Twelve times a year, a drone's right wing needs its outer end closed. The wing's end section is 505 mm long and 84 mm thick, 59 mm of it above the chord line. The datum is its leading edge on that line.

The end rib has M3 threads at 25 mm aft and 5 mm up, at 180 and 20 mm, and at 260 and 16 mm; it is 3 mm thick. A navigation lamp with an M12 stud, 14 mm long, stands on the cap at 70 mm aft and 14 mm up. A loose 6 mm hinge rod ends behind the cap, 345 mm aft and 12 mm up, and must not come out. Expect rain, sun and knocks in the hangar.

A flat slab with the wing's outline does all of this. I mill it from 15 mm polycarbonate plate, which survives knocks better than a thin shell. Bare, it would turn brittle in the sun, so it gets a coat of grey paint that is made for polycarbonate. For twelve a year it needs no mould. The price is mass, about 0.5 kg.

The outline follows the wing's outer surface, so skin and cap run flush. I stop it 6 mm short of the trailing edge, where the section is still nearly 2 mm thick and doesn't chip.

Three 3.4 mm holes match the rib's threads. Their heads sink into 6.5 mm recesses, 5 mm deep, which leaves 10 mm of plastic under each head and keeps the screws short.

An M12 thread takes the lamp's stud, which is just shorter than the slab. Over the hinge rod the slab is left solid, so the cap itself keeps the rod in.

CAD program (build123d, mm):

```python
"""Right tip cap. x runs aft from a point 230 mm ahead of the cap's leading edge, y up from the chord line; the face on the rib is at z = 0, the outer face at z = -15."""

import math
from build123d import *

BOND = 0.15
CLEAR = {3: 3.4, 4: 4.5, 5: 5.5, 6: 6.6, 8: 9, 10: 11, 12: 12.5}
CHORD, TIP_CHORD = 735, 505
PANEL_SKIN = 0.6
UPPER, LOWER, TAIL_FOIL = (0.235, 1, 2), (0.07, 0.42, 3), (0.13, 1, 2)  # slope at the trailing edge, length and fullness of the nose
BAY, RIB, TIP_CAP = 1660, 3, 15
PANEL = 2 * BAY + RIB
TIP_LAMP = (300, 14)


def holes(d, *places):
    with Locations(*places):
        Circle(d / 2, mode=Mode.SUBTRACT)


def panel(x0, x1, y0, y1, r=0, mode=Mode.ADD):
    with Locations(((x0 + x1) / 2, (y0 + y1) / 2)):
        RectangleRounded(x1 - x0, y1 - y0, r, mode=mode) if r else Rectangle(x1 - x0, y1 - y0, mode=mode)


def boss(d, z0, z1, *places, mode=Mode.ADD):
    """A cylinder from z0 to z1 along the z of each place."""
    with Locations(*[(p if isinstance(p, Location) else Pos(*p)) * Pos(0, 0, (z0 + z1) / 2) for p in places or [Pos()]]):
        Cylinder(d / 2, abs(z1 - z0), mode=mode)


def bore(d, z0, z1, *places):
    boss(d, z0, z1, *places, mode=Mode.SUBTRACT)


def handed(part, hand, about=Plane.XY):
    return part if hand > 0 else mirror(part, about)


def foil_height(u, form):
    slope, nose, fullness = form
    return slope * (1 - u) * math.sqrt(1 - max(1 - u / nose, 0) ** fullness)


def foil_point(nose, chord, form, side, inset, t):
    """The point at the share t squared of the chord, inset under the surface."""
    at = lambda t: Vector(nose + chord * t * t, side * chord * math.copysign(1, t) * foil_height(t * t, form))
    way = (at(t + 1e-4) - at(t - 1e-4)).normalized()
    return at(t) + Vector(way.Y, -way.X) * side * inset


def foil_curve(nose, chord, form, side, inset=0, steps=30, start=0):
    """One side of an aerofoil from a share of its chord aft; 30 steps reach the trailing edge."""
    points = [foil_point(nose, chord, form, side, inset, math.sqrt(start) + (1 - math.sqrt(start)) * k / 30) for k in range(steps + 1)]
    return Edge.make_spline(points, parameters=list(range(steps + 1)))


def between(a, b):
    """The face between two curves that run the same way."""
    return Face(Wire([a, b, *[Edge.make_line(a @ end, b @ end) for end in (0, 1) if (a @ end - b @ end).length > 1e-4]]))


def foil(nose, chord, inset=0, forms=(TAIL_FOIL, TAIL_FOIL)):
    steps = 28 if inset > 0 else 30
    return between(foil_curve(nose, chord, forms[0], 1, inset, steps), foil_curve(nose, chord, forms[1], -1, inset, steps))


def wing_station(z):
    nose = (CHORD - TIP_CHORD) * z / PANEL
    return z, nose, CHORD - nose


def wing_section(z, inset=PANEL_SKIN + BOND):
    return foil(*wing_station(z)[1:], inset, (UPPER, LOWER))


TIP_SCREWS = ((255, 5), (410, 20), (490, 16))
hand = -1

with BuildPart() as cap:
    with BuildSketch():
        add(wing_section(PANEL, 0))
        panel(CHORD - 6, 900, -50, 50, mode=Mode.SUBTRACT)
        holes(CLEAR[3], *TIP_SCREWS)
        holes(12, TIP_LAMP)
    extrude(amount=TIP_CAP)
    bore(6.5, TIP_CAP - 5, TIP_CAP, *TIP_SCREWS)

result = handed(cap.part, hand)
```
